The end door of our generator housing is a shallow tray of 1.5 mm steel, 1,134 mm wide and 1,382 mm high, with edges folded 25 mm inward. It hangs on one side and latches at a single point on the other, so its free corners twist when someone pulls on them; allow 100 N by hand. Please design a brace against that twist. Two identical ones cross in each door.

Datum: the door's centre, with depth from its outer face. The inner faces of the top and bottom edges are at ±689.5 mm, those of the side edges at ±565.5 mm. The two braces meet back to back in the plane at depth 14.5 mm. One has the room from there to 25 mm, the other from there down to the skin at 1.5 mm. A latch 96 mm across fills the depth at 483 mm to one side and 149 mm up.

No marks may show on the outer skin. Outdoor use. 600 a year.

A flat sheet twists easily, but a diagonal held some way behind it must stretch before the door can twist, as long as its ends hold. So the brace is a straight strip from corner to corner, fixed only to the folded edges. Nothing touches the skin, so no weld marks show.

I laser cut it from 2 mm S235, 30 mm wide. Its 60 mm² yields at 60 × 235 = 14 kN in tension. It runs right into the corners at a lean of 39 degrees, and stops 0.5 mm short of each edge so that it drops in. At the latch's height the strip is only 122 mm from the middle, well clear.

Each end widens into a flat plate, which reaches 50 mm along the top or bottom edge and 50 mm along the side edge, and is welded to both from the door's open side. Two braces laid back to back take 2 mm on either side of the meeting plane, and one part, turned over, serves for both. Blocks of 11 and 13 mm on the skin hold them at their depth for welding. Stiffness under the 100 N pull is to be tried on a door.

The plates are there because the top and bottom edges can't hold the strip alone. 100 N on the lower free corner, 840 mm below the latch, twists the door with 84 N·m, and the strip in tension then pulls square to those edges with about 84,000 / (2 × 13) = 3.2 kN. Ends fixed only there would put 42 N·m on the fold, 13 mm away, where the 65 mm or so of 1.5 mm sheet that share the load yield at about 7 N·m. In the corners both edges are pulled lengthwise instead. The side edge takes the 3.2 kN, and its 25 × 1.5 mm of sheet yields at about 37.5 × 190 = 7 kN. Along the strip the pull is about 4.2 kN, well under its 14 kN.

CAD program (CadQuery, mm):

```python
"""End door brace.

The origin is the door's centre, in the plane where the two braces meet, 14.5 mm behind the door's outer face.
y runs up the door, and the brace's thickness lies along +z. The second brace is turned half a turn about y.
"""

from math import atan2, cos, degrees, radians
import cadquery as cq

SIDES = (-1, 1)
HALF = 635  # half the width of tank, skid and housing
TANK_TOP = 930
SKID_HEIGHT = 355
SILL = TANK_TOP + SKID_HEIGHT
CORNER_WIDTH = 63
END_OPENING, END_LINTEL = 2 * (HALF - CORNER_WIDTH), 2677
DOOR_T = 1.5
DOOR_GAP = 5
END_DOOR = (END_OPENING - 2 * DOOR_GAP, END_LINTEL - SILL - 2 * DOOR_GAP)
BRACE_WIDTH = 30
BRACE_T = 2
BRACE_CORNER = 50  # how far the corner plates reach along the door's edges
BRACE_INSET = DOOR_T + 0.5  # the edge's sheet, and play to drop the brace in


def brace_lean(size):
    return degrees(atan2(size[0] - 2 * BRACE_INSET, size[1] - 2 * BRACE_INSET))


size = END_DOOR

x, y = [side / 2 - BRACE_INSET for side in size]
half = BRACE_WIDTH / 2 / cos(radians(brace_lean(size)))
back = BRACE_CORNER * x / y  # how far the strip leans over the height of a corner plate
corner = [
    (x - 2 * back + half, y - 2 * BRACE_CORNER),
    (x, y - BRACE_CORNER),
    (x, y),
    (x - BRACE_CORNER, y),
    (x - back - half, y - BRACE_CORNER),
]
outline = [(s * u, s * v) for s in SIDES for u, v in corner]

# A flat strip that widens into a plate at either end, welded to both edges of the door's corner
brace = cq.Workplane("XY").polyline(outline).close().extrude(BRACE_T)

result = brace
```
